The cap on the outside of a toy robot's wheel is what lands first when the toy falls 0.9 m on its side. Depths are along the axle from the toy's mid-plane. The cap snaps into the wheel's rim, whose bore has 24.0 mm radius; six catches there, 8 mm wide, reach in to 23.55 mm radius with undersides at 41.5. It must keep the tyre, 28 mm in radius with its face at 43.1, from sliding off. A 7 mm journal, part of the clutch spider that turns with the axle, ends at 45 in the middle of the wheel, and the cap should steady the wheel on it; clutch arms round that journal reach out to 41.6. The wheel's inner ribs end at 38.6, and a ring of 19.1 mm radius inside it at 41.8. The toy may be 110 mm wide. 400,000 a year are needed, in the body's colour.

A fall on the side calls for a dome, which has no corner to strike the floor. It rises to depth 50, giving a toy 100 mm wide, with a 1.6 mm wall in ABS. Little of the blow reaches the rim: the sleeve under the dome's middle ends at 41.7, only 0.1 mm from the clutch, and passes the blow on to the clutch and its axle. Drop tests must therefore judge these as well as the cap.

The skirt, about 1.25 mm thick, carries a bead of 23.95 mm radius. That is 0.4 mm under each catch, so the skirt yields by 1.7 % of its radius at six places as it snaps in. The skirt ends 0.9 mm above the wheel's ribs. An edge of 26.9 mm radius covers the inner part of the tyre's face and holds it on.

A sleeve with a 7.1 mm bore runs on the journal. With the wheel's own bearing further in, it gives two supports, so the wheel does not wobble when the clutch slips.

The piece is injection moulded. The groove behind the bead needs two half slides. A dash and a lens shape are sunk 0.45 mm into the dome, and the dash shows the wheel turning.

The part in CadQuery (millimetres):

```python
"""Wheel cap."""

import math
import cadquery as cq

DRAFT = 0.6                                    # degrees, on bosses and ribs
TYRE_Z = (35.3, 43.1)
RIM_R = 25.3
RIM_T = 1.3
BEAD = 0.45
CAP_R, CAP_EDGE_Z, CAP_TOP, CAP_WALL = 26.9, 44, 50, 1.6
DASH_R, DASH_L, DASH_W, LENS_R, LENS_L, LENS_W = 21.5, 6.4, 1.7, 19.5, 26, 3.8
CLUTCH_Z = (37.1, 41.6)
CLUTCH_BEARING = 7
CLUTCH_PLAY = 0.1


def turned(points):
    """A solid of revolution about z from (radius, z) corners."""
    return cq.Workplane("XZ").polyline(points).close().revolve(360, (0, 0), (0, 1))


BEAD_Z = TYRE_Z[1] - 1.6                       # where the cap's bead catches under the rim's


def cap_dome(depth=0.0):
    rise = CAP_TOP - CAP_EDGE_Z
    radius = (CAP_R ** 2 + rise ** 2) / (2 * rise)
    return cq.Workplane("XY").sphere(radius - depth, angle1=30).translate((0, 0, CAP_TOP - radius))


def make_wheel_cap():
    skirt, seat = RIM_R - RIM_T - BEAD - 0.08, TYRE_Z[1]
    cap = turned([(0, BEAD_Z - 2), (skirt - 0.2, BEAD_Z - 2), (skirt + BEAD + 0.03, BEAD_Z - 0.5), (skirt + BEAD + 0.03, BEAD_Z - 0.05), (skirt, BEAD_Z + 0.15),
                  (skirt, seat), (CAP_R, seat), (CAP_R - 0.05, seat + 0.6), (CAP_R - 0.5, seat + 1.2), (CAP_R - 0.7, CAP_TOP + 1), (0, CAP_TOP + 1)])
    cap = cap.intersect(cap_dome())

    inner, root = skirt - 1.35, BEAD_Z - 3
    flare = math.tan(math.radians(DRAFT)) * (CAP_TOP - root)
    hollow = turned([(0, root), (inner + flare, root), (inner, CAP_TOP), (0, CAP_TOP)])
    cap = cap.cut(hollow.intersect(cap_dome(CAP_WALL)))

    hole, mouth = (CLUTCH_BEARING + CLUTCH_PLAY) / 2, CLUTCH_Z[1] + CLUTCH_PLAY      # its bearing on the clutch spider
    cap = cap.union(turned([(hole + 0.3, mouth), (hole + 1.05, mouth), (hole + 1.13, CAP_TOP - 1), (hole - 0.04, CAP_TOP - 1), (hole + 0.04, mouth + 0.3)]))

    dash = cq.Workplane("XY", origin=(-DASH_R, 0, seat)).slot2D(DASH_L, DASH_W).extrude(10)
    lens = (
        cq.Workplane("XY", origin=(0, 0, seat))
        .moveTo(LENS_R, -LENS_L / 2)
        .threePointArc((LENS_R + LENS_W, 0), (LENS_R, LENS_L / 2))
        .close()
        .extrude(10)
    )
    marks_floor = cap_dome(0.45)
    return cap.cut(dash.cut(marks_floor)).cut(lens.cut(marks_floor))


result = make_wheel_cap()
```
